Background: a free-standing robot station is moved by pallet truck, and the forks lift it by two of these beams under its deck. 400 are needed a year.

Requirements, measured from the station's middle and the deck's underside (234 mm above the floor):
- It spans between two side walls, whose inner faces are 488 mm either side of the middle.
- The forks bear from below, centred 190 mm either side of the middle. Lowered forks are 85 mm high and need some air above them.
- Allow 450 kg for the lifted station; each beam takes half.
- Two ribs that carry the lifting mast meet its face 125 mm either side of the middle.
- Sensor leads pass through 40 mm grommets, 400 mm either side of the middle and 39 mm below the deck.

Lifting decides the depth. I take a flat S235 plate on edge, 976 x 130 x 6 mm, laser-cut with its cable holes and welded to deck and side walls.

Its lower edge is 104 mm above the floor, which leaves 19 mm over the lowered forks. For a hard case I put half of the 2.2 kN at each end, 298 mm outside the fork's middle. That gives 1.1 kN x 298 mm = 328 N m. The plate alone has a section modulus of 6 x 130² / 6 = 16,900 mm³, so it sees 19 MPa, even without the deck's help.

A folded channel would be stiffer sideways, but the deck and the ribs already hold this plate upright. The two 40 mm holes lie near the ends, outside the forks, where little bending is left.

The model, in OpenSCAD:

```openscad
// Girder, drawn flat: x runs along it from the station's middle, y is the height above the floor (the deck's underside is y = 234), and z is its thickness.

$fn = 96;

deck_z = 240;
deck_t = 6;
deck_y = 492;
skirt_t = 4;
girder_h = 130;
// cable way under the deck
base_way_d = 40;
base_way_y = 400;
base_way_z = 195;
skirt_top = deck_z - deck_t;

// A laser-cut rectangle; holes of diameter d are at the points.
module make_plate(x, y, t, d, points) {
    linear_extrude(t)
        difference() {
            translate([x[0], y[0]])
                square([x[1] - x[0], y[1] - y[0]]);
            for (p = points)
                translate(p)
                    circle(d = d);
        }
}

make_plate(
    [skirt_t - deck_y, deck_y - skirt_t],
    [skirt_top - girder_h, skirt_top],
    deck_t,
    base_way_d,
    [for (side = [-1, 1]) [side * base_way_y, base_way_z]]
);
```
